The lower end of a lifting ram needs a flange to carry a suction frame. The ram is a welded steel box, 170 wide (x) and 150 deep (y); its axis is the datum. The frame hangs from two aluminium profiles, 40 wide, that run along y at x = -120 and +120. Their slots take M6 threads anywhere along y.

Frame and sheet weigh about 160 kg, and hard braking along y adds a tilting moment of about 0.5 kN m. Behind the ram, on top of the flange, sit two small distributor blocks, 60 x 40, centred at x = -45 and +45, y = 135. Each is held by two M5 screws, at (-22, -12) and (+22, +12) from its centre. A distance sensor with an M18 x 1 barrel must look down at x = 0, y = -130. Dusty air. 80 a year.

Tilting sets the screw pattern. I place four M6 screws over each profile, at y = ±110 and ±150. The moment then pulls an outer screw with about 540 N, and the weight adds about 200 N, which M6 takes easily. All sit outside the ram's box, where a key reaches them from above.

That gives a plate of 300 x 350, wide enough to cover both profiles and deep enough for the distributor blocks behind the ram and the sensor in front. It is 15 mm S235. Two corner screws pull with about 1.3 kN, some 65 mm from the box's corner; over a strip 100 mm wide that is 23 MPa.

The outline is laser-cut. The 6.6 mm holes, four M5 threads and the M18 x 1 sensor thread are made in a jig before the plate is welded to the ram.

CAD program (build123d, mm):

```python
"""Ram foot."""

from functools import cache
from build123d import *

CLEARANCE = {5: 5.5, 6: 6.6, 8: 9, 10: 11, 12: 13.5, 16: 17.5, 20: 22}  # ISO 273, medium


def grid(xs, ys):
    return [(x, y) for x in xs for y in ys]


def corners(x, y):
    return grid((-x, x), (-y, y))


CORNER_R = 5
PLATE_T = 15
RAM_FOOT, RAM_FOOT_YS = (300, 350), (-150, -110, 110, 150)
LONG_X = 120
SPLITTER_Y = 135
SPLITTER_X = 45
SPLITTER_HOLES = corners(22, 12)[::3]
PROBE = 18
STACK_PROBE_Y = -130
FRAME_SCREW = 6


def around(centres, offsets):
    return [(x + dx, y + dy) for x, y in centres for dx, dy in offsets]


RAM_FOOT_HOLES = grid((-LONG_X, LONG_X), RAM_FOOT_YS)
RAM_FOOT_TAPS = around(grid((-SPLITTER_X, SPLITTER_X), (SPLITTER_Y,)), SPLITTER_HOLES)


def drill(points, d, plane=Plane.XY, depth=None):
    """Holes of diameter d at points of a plane, through all or to a depth."""
    with Locations(*[plane * Pos(*p) for p in points]):
        Hole(d / 2, depth)


def plate(w, h, thick, *holes, radius=CORNER_R):
    """A plate on z = 0 with round corners; holes are (points, diameter)."""
    with BuildPart() as piece:
        with BuildSketch():
            RectangleRounded(w, h, radius)
        extrude(amount=thick)
        for points, d in holes:
            drill(points, d)
    return piece.part


@cache
def make_ram_foot():
    return plate(*RAM_FOOT, PLATE_T, (RAM_FOOT_HOLES, CLEARANCE[FRAME_SCREW]), (RAM_FOOT_TAPS, 5), ([(0, STACK_PROBE_Y)], PROBE))


result = make_ram_foot()
```
